This part closes the end of a perforated cable tray, or fills the step between a wide and a narrow one, left or right. The fitter decides which on site.

Heights are from the floor's underside:
- Tray: top at 60 mm, 200 mm clear between walls, sheet 0.75 to 1.5 mm. Rims reach 7 mm in and down to 55 mm.
- Step: 200 mm less one wall, between the wide tray's inner and the narrow tray's outer wall face.
- Wall slots are lengthwise, 7 mm wide; floor holes are 7 mm wide, in any pattern.
- Fasteners: two M6 bolts per wall, with 6.7 mm square necks and 15.5 mm heads.
- A cover seats on the rims.
- Reach along the tray: 60 mm at most each way.
- Cables push with 100 N anywhere across the width.
- Setting up takes 40 N by hand at most.
- It bonds the walls within 50 milliohms, indoors; the run has its own earth clamp.
- 20,000 a year.

One piece must take three shapes on site, so I make a flat plate with a tab at each end that folds either way. The bond and a fold that stays put call for metal: 1 mm DX51D, galvanised as coil. At 20,000 a year it is pierced and blanked in a die, then the brake folds lip and flange.

Four slits per fold line leave 17 mm of bridges. At 280 MPa they yield at 17 × 1² / 4 × 280 = 1,190 N mm, or 26 N at 45 mm. Lines 197.5 mm apart give about 199.2 mm folded, which enters 200 mm. On 1.5 mm trays the step is 0.7 mm narrower than the folded plate, and the folds must give.

The 40 mm flange goes under the floor, 3 mm below the tabs, so the lip's top is 1 mm below the cover. The lip's ends slope at 45°, clear of the rims. Upright 7 × 14 mm tab slots cross wall slots at heights near 16 or 41 mm; 45° flange slots suit floor holes running either way.

CAD program (CadQuery, mm):

```python
"""Plate, tabs flat. z = 0 is the flange's underside; the underside of the tray's floor lies at z = T."""

from math import cos, radians, sin, tan
import cadquery as cq

T = 1
WIDTH = 200                     # clear between the walls of the tray that is closed, or the step between two trays
HEIGHT = 60                     # side of an IEC 61537 cable tray; the flange goes under its floor, so the lip stays T below a cover
TAB_L = 50
LENGTH = WIDTH + 2 * TAB_L
CORNER_R = 0.5                  # sharp punch corners would chip
K = 0.43                        # neutral layer of the folds
TAB_LOW, TAB_HIGH, TAB_CLIP = 4, 55, 3
TAB_Z = (TAB_LOW + TAB_HIGH) / 2
SLOT_W = 7                      # ISO 273 coarse clearance for M6
TAB_SLOT_L, TAB_SLOT_INSET = 14, 25.5
TAB_SLOT_Y = LENGTH / 2 - TAB_SLOT_INSET
TAB_GRID = (12.8, 25, 3, 2)     # pitch of the columns and of the rows, columns, rows
SLIT_W, SLIT_L, SLIT_PITCH, SLITS = 2.5, 8.5, 12, 4
FOLD_Y = (WIDTH - SLIT_W) / 2   # folded, it is 0.8 under WIDTH: play for the U, the narrow tray's wall for the Z
SLIT_GRID = (2 * FOLD_Y, SLIT_PITCH, 2, SLITS)
LIP_DEPTH, LIP_ROOT, LIP_TAPER, LIP_R, LIP_ANGLE = 12.5, 182, 45, 3, 120
FLANGE_DEPTH, FLANGE_ROOT, FLANGE_TAPER, FLANGE_R, FLANGE_ANGLE = 40, 173, 15, 1.5, 90
FLOOR_SLOT_L, FLOOR_SLOT_X, FLOOR_SLOT_ANGLE, FLOOR_PITCH, FLOOR_SLOTS = 32, 25, 45, 25.5, 5


def fold_lengths(height, depth, radius, angle):
    """Along the sheet: the straight rise from the tab's edge, the bend, and the straight leg beyond it."""
    outer, a = radius + T, radians(angle)
    return height - outer, a * (radius + K * T), (depth - outer * (1 - cos(a))) / sin(a)


LIP_RUN = fold_lengths(HEIGHT - TAB_HIGH, LIP_DEPTH, LIP_R, LIP_ANGLE)
FLANGE_RUN = fold_lengths(TAB_LOW, FLANGE_DEPTH, FLANGE_R, FLANGE_ANGLE)


def folded_edge(root, taper, radius, angle, rise, bend, leg):
    """A trapezoid of sheet that rises from z = 0 and is folded toward +x; its cut ends stay square to the sheet."""
    axis = (T + radius, 0, rise), (T + radius, 1, rise)
    section = cq.Workplane("XY", origin=(T / 2, 0, rise))

    def span(run):
        return root - 2 * run * tan(radians(taper))

    def straight(run, length):
        a, b = span(run) / 2, span(run + length) / 2
        return (
            cq.Workplane("YZ")
            .polyline([(-a, 0), (a, 0), (b, length), (-b, length)])
            .close()
            .extrude(T)
        )

    # the bend, and its slanted ends
    edge = (
        cq.Workplane("XY", origin=(T / 2, 0, rise))
        .rect(T, root)
        .revolve(angle, (T / 2 + radius, 0), (T / 2 + radius, 1))
    )
    wires = [
        section.rect(2 * T, span(rise + share * bend)).val().rotate(
            cq.Vector(*axis[0]), cq.Vector(*axis[1]), share * angle
        )
        for share in (i / 8 for i in range(9))
    ]
    edge = edge.intersect(cq.Workplane(obj=cq.Solid.makeLoft(wires)))
    # the straight parts before and after it
    free_leg = (
        straight(rise + bend, leg)
        .faces(">Z").edges("|X").fillet(CORNER_R)
        .translate((0, 0, rise))
        .rotate(*axis, angle)
    )
    return edge.union(straight(0, rise)).union(free_leg)


lip = folded_edge(LIP_ROOT, LIP_TAPER, LIP_R, LIP_ANGLE, *LIP_RUN)
flange = folded_edge(FLANGE_ROOT, FLANGE_TAPER, FLANGE_R, FLANGE_ANGLE, *FLANGE_RUN)

# web and tabs, with the slots for the tray's walls and the slits of the two fold lines
plate = (
    cq.Workplane("YZ", origin=(0, 0, TAB_Z))
    .rect(LENGTH, TAB_HIGH - TAB_LOW)
    .extrude(T)
    .edges("|X")
    .chamfer(TAB_CLIP)
)
for y in (-TAB_SLOT_Y, TAB_SLOT_Y):
    plate = plate.cut(
        cq.Workplane("YZ", origin=(0, y, TAB_Z))
        .rarray(*TAB_GRID)
        .slot2D(TAB_SLOT_L, SLOT_W, 90)
        .extrude(T)
    )
slits = (
    cq.Workplane("YZ", origin=(0, 0, TAB_Z))
    .rarray(*SLIT_GRID)
    .rect(SLIT_W, SLIT_L)
    .extrude(T)
    .edges("|X")
    .fillet(CORNER_R)
)
plate = (
    plate.cut(slits)
    .union(lip.translate((0, 0, TAB_HIGH)))
    .union(flange.rotate((0, 0, 0), (1, 0, 0), 180).translate((0, 0, TAB_LOW)))
)
# slanted slots for the tray's floor
floor_slots = (
    cq.Workplane("XY", origin=(FLOOR_SLOT_X, 0, 0))
    .rarray(1, FLOOR_PITCH, 1, FLOOR_SLOTS)
    .slot2D(FLOOR_SLOT_L, SLOT_W, FLOOR_SLOT_ANGLE)
    .extrude(T)
)

result = plate.cut(floor_slots)
```
